- Sits on the 20 mm copper stem of a transformer's neutral terminal, inside the tank. It holds the stem up against an insulator, stops it turning, and passes current into it.
- Measured from the cover's top face, the insulator's lower face is at −34, with a slot 9 mm wide and 5 deep right across it. A 2 mm pressboard ring, 52 mm outside, lies between; it can be cut out to suit this part.
- A copper connector, 50 mm wide with a 21 mm hole, is pressed up against this part at −52 with 8 kN.
- The stem's upper nut pulls with at most about 8 kN (estimate, to be tested), and turns with up to 0.2 × 8 kN × 20 mm = 32 N m.
- Current: 722 A at most; 18 kA for 2 s in a fault.
- Mineral oil, up to 100 °C.
- 500 a year are needed, one per transformer.

Three jobs meet here: a shoulder, a key and an electrical joint. The collar is turned and bored from brass, its key is milled, and it is silver-brazed on the stem. Both are then tinned together, which protects the contact face.

Brass is good enough because the current's path is short and wide. The lower face touches the connector on 873 mm², or 722 / 873 = 0.8 A/mm², and 21 A/mm² in a fault.

The body is 40 mm across and 16 long, which fills the space between pressboard and connector. Its bore of 20.1 mm leaves 0.05 mm all round for the silver. The brazed area is π × 20 × 16 = 1,005 mm², so 8 kN shears it at 8 MPa.

The key is 8 mm wide and crosses the full diameter, so both halves share the torque. It stands 6 mm high: 2 pass the pressboard and 4 enter the slot. The last millimetre stays free, so the clamping force goes through the shoulder and not through the key.

CAD program (CadQuery, mm):

```python
"""Neutral collar, key upward. z = 0 is the shoulder under the pressboard, at -36 from the cover's top face."""

import cadquery as cq

NEUTRAL = dict(stem=20, collar=40)  # bushing 1/630
LV_COLLAR_L = 16
BRAZE_GAP = 0.05
KEY_W = 8
LV_KEY_H = 6


def turned(points):
    """A body of revolution about z from its half section (r, z)."""
    return cq.Workplane("XZ").polyline(points).close().revolve(360, (0, 0, 0), (0, 1, 0))


def collar_blank(rod, outside, key, length):
    bore, r = rod / 2 + BRAZE_GAP, outside / 2
    return turned([(bore, key), (r, key), (r, 0.3 - length), (r - 0.3, -length), (bore, -length)])


outside, key = NEUTRAL["collar"], LV_KEY_H
beside_key = (
    cq.Workplane("XY")
    .rarray(1, outside + KEY_W, 1, 2)
    .box(outside, outside, key, centered=(True, True, False))
)
keyed = collar_blank(NEUTRAL["stem"], outside, key, LV_COLLAR_L).cut(beside_key)

result = keyed
```
